We need the bearing for the rotor mast of a small indoor helicopter. One sits at each end of a moulded nylon tower, 40,000 a year in all.

The mast is ground steel, 2.96 mm in diameter, and turns at up to 1,700 rpm. Measured from the tower's end face, the seat is 5.94 mm in diameter and 3.1 mm deep, with a flat 2.77 mm from the axis. The end face is at least 8 mm across. A rotating part with a face up to 6.8 mm across runs against the outer end of each bearing.

The worse of the two carries 10 N sideways from the gear, and 4.1 N of rotor lift along the mast. Nobody will ever oil it. The air is indoor air, sometimes damp.

The load is small. On a 3 mm bore with 3.7 mm of bearing length, 10 N is 0.9 MPa, and the surface moves at 0.26 m/s. A plain bush copes with that if it brings its own oil, so I press and sinter it from steel powder, size the bore and soak it.

The bore is 3 mm, which leaves the mast 0.04 mm of play. The shank is 6 mm, a 0.06 mm press fit in the seat, and 3 mm long, so it never bottoms. A chamfer of 0.3 mm starts it straight.

A flange 7.6 mm across and 1 mm thick takes the lift and keeps the rotating face off the nylon. The flat, 2.75 mm from the axis, stops the bush turning should the plastic relax. Flange and flat come from the die at no extra cost, where a turned bush would need a second operation for the flat.

The model, in build123d:

```python
"""Mast bush."""

from build123d import *

LEAD_IN = 0.3
BUSH_D = 6
BUSH_L = 3
BUSH_FLANGE_D = 7.6
BUSH_FLANGE = 1
BUSH_FLAT = 2.75                               # from the axis to the flat, which keeps the bush from turning
MAST_BORE = 3
TOP = (Align.CENTER, Align.CENTER, Align.MAX)


def outline(points, plane=Plane.XY, radius=0):
    """A closed polygon, its corners rounded by radius."""
    area = sum(a[0] * b[1] - b[0] * a[1] for a, b in zip(points, [*points[1:], points[0]]))
    with BuildSketch(plane) as sketch:
        Polygon(*(points if area > 0 else points[::-1]), align=None)
        if radius:
            fillet(sketch.vertices(), radius)
    return sketch.sketch


def rod(a, b, d, end_d=None):
    """A cylinder or cone from a to b."""
    a, b = Vector(a), Vector(b)
    plane = Plane(a, z_dir=b - a)
    return Solid.make_cone(d / 2, end_d / 2, (b - a).length, plane) if end_d else Solid.make_cylinder(d / 2, (b - a).length, plane)


def lead_in(mouth, into, d, size=LEAD_IN):
    """The chamfer at the mouth of a hole."""
    return rod(mouth, Vector(mouth) + Vector(into) * size, d + 2 * size, d)


with BuildPart() as bush:
    r, bore = BUSH_D / 2, MAST_BORE / 2
    revolve(outline([(bore, BUSH_FLANGE), (BUSH_FLANGE_D / 2, BUSH_FLANGE), (BUSH_FLANGE_D / 2, 0), (r, 0), (r, LEAD_IN - BUSH_L), (r - LEAD_IN, -BUSH_L), (bore, -BUSH_L)], Plane.XZ), Axis.Z)
    with Locations((BUSH_FLAT + 1, 0, 0)):
        Box(2, BUSH_D, BUSH_L, align=TOP, mode=Mode.SUBTRACT)
    add(lead_in((0, 0, BUSH_FLANGE), (0, 0, -1), MAST_BORE), mode=Mode.SUBTRACT)

result = bush.part
```
